This wall closes the lower rear of a 130 kg spray etcher, between end walls 895 mm apart, from a leak pan up to the floors of an overhanging gallery 378 mm higher, which it helps to carry. Measured right and up from its lower left corner, seen from the front, a fitter must reach valve and pump pipes within 585 to 865 and 40 to 342 mm, behind a cover with six M5 screws at 574, 725 and 876 right, 29 and 353 up; a 22 mm delivery pipe passes at 432 right, 310 up; and a drip tray on the outside, from 204 to 561 right with its floor 220 up, has to empty through the wall into the pan. Leaked ferric chloride, at up to 50 °C, can stand 29 mm deep against the foot; 30 walls are needed a year.

I rout this wall from 10 mm PVC sheet, 895 x 378 mm, because leaked ferric chloride may stand against it and its edges are welded to pan, end walls and gallery floors.

The service opening is 280 x 302 mm with corners of 10 mm radius. It starts 40 mm up, above the 29 mm that the pan can hold, so no leak passes its sill. The cover's six holes are tapped M5 in the sheet itself, right through it. The lower three reach down to 29 - 2.5 = 26.5 mm, 2.5 mm under the level of a full pan, and left open they would let ferric chloride weep out along their screws. So each of these three gets a PVC cap, cemented over it on the inside before the wall is welded in. I ask the designer of the machine's screw caps for three more: 12 mm wide and 5 mm thick, with a blind hole 6 mm wide and 3 mm deep for the screw's tip. The wall leaves them room: they end 40 - 29 - 6 = 5 mm below the opening's edge.

The tray empties through a slot 40 mm wide and 10 mm high. Its lower edge is level with the tray's floor, so no sill holds a puddle back. That floor has no fall, though: a film of about 3 mm can stay on it, and has to be wiped up. The delivery pipe has a hole of 22.4 mm, 0.4 mm of play.

Load does not decide the thickness. At the slot's height, 895 - 280 - 40 = 575 mm of sheet remain, and even the whole machine's 1,275 N would press them with 1,275 / 5,750 = 0.22 MPa.

The part in build123d (millimetres):

```python
"""Lower rear wall, seen from the front: x to the right, y up, z toward the front. Its lower left corner is at (15, 120), not at the origin."""

from collections import namedtuple
from build123d import *

def grid(us, vs):
    return [(u, v) for u in us for v in vs]


def grown(box, by):
    return box[0] - by, box[1] + by, box[2] - by, box[3] + by


T = 10
THIN = 5
ROUT_R = 3.5  # inside corners, for a cutter of 6
OPENING_R = 10
LENGTH, PLINTH_D, PLINTH_H, LEDGE = 925, 580, 120, 5
LEFT = LEDGE
RIGHT = LENGTH - LEDGE
LOW_REAR = PLINTH_D - LEDGE
IN_LEFT = LEFT + T
IN_RIGHT = RIGHT - T
OVERHANG = 498
SERVICE_OPENING = (600, 880, 160, 462)
SERVICE_SCREWS = grid((589, 740, 891), (149, 473))
PIPE_COVER = (225, 570, 380, 825)
PIPE_COVER_Y = 724
DRIP_TRAY, DRIP_TRAY_Z = (*grown(PIPE_COVER, THIN + 1)[:2], LOW_REAR, PIPE_COVER_Y + THIN + 1), (340, PIPE_COVER[2] - 2)  # stays on when the cover is off
DRIP_DRAIN = (DRIP_TRAY[1] - 55, DRIP_TRAY[1] - 15, DRIP_TRAY_Z[0], DRIP_TRAY_Z[0] + 10)  # through the wall, into the pan
Pipe = namedtuple("Pipe", "d bore socket_d inset depth elbow")
VP16 = Pipe(22, 16, 29, 13, 30, "Elbow")
PIPE_PLAY = 0.4
FILTER_X = (315, 447)
DELIVERY_Z = 430


def rect(u0, u1, v0, v1, r=0, mode=Mode.ADD):
    with Locations(((u0 + u1) / 2, (v0 + v1) / 2)):
        if r:
            RectangleRounded(u1 - u0, v1 - v0, r, mode=mode)
        else:
            Rectangle(u1 - u0, v1 - v0, mode=mode)


def window(box, r=ROUT_R):
    rect(*box, r, Mode.SUBTRACT)


def holes(d, points):
    with Locations(*points):
        Circle(d / 2, mode=Mode.SUBTRACT)


with BuildPart() as p:
    with BuildSketch():
        rect(IN_LEFT, IN_RIGHT, PLINTH_H, OVERHANG)
        window(SERVICE_OPENING, OPENING_R)
        window(DRIP_DRAIN)
        holes(5, SERVICE_SCREWS)  # tapped M5; screw caps close the lower three on the inside
        holes(VP16.d + PIPE_PLAY, [(FILTER_X[1], DELIVERY_Z)])
    extrude(amount=T)

result = p.part
```
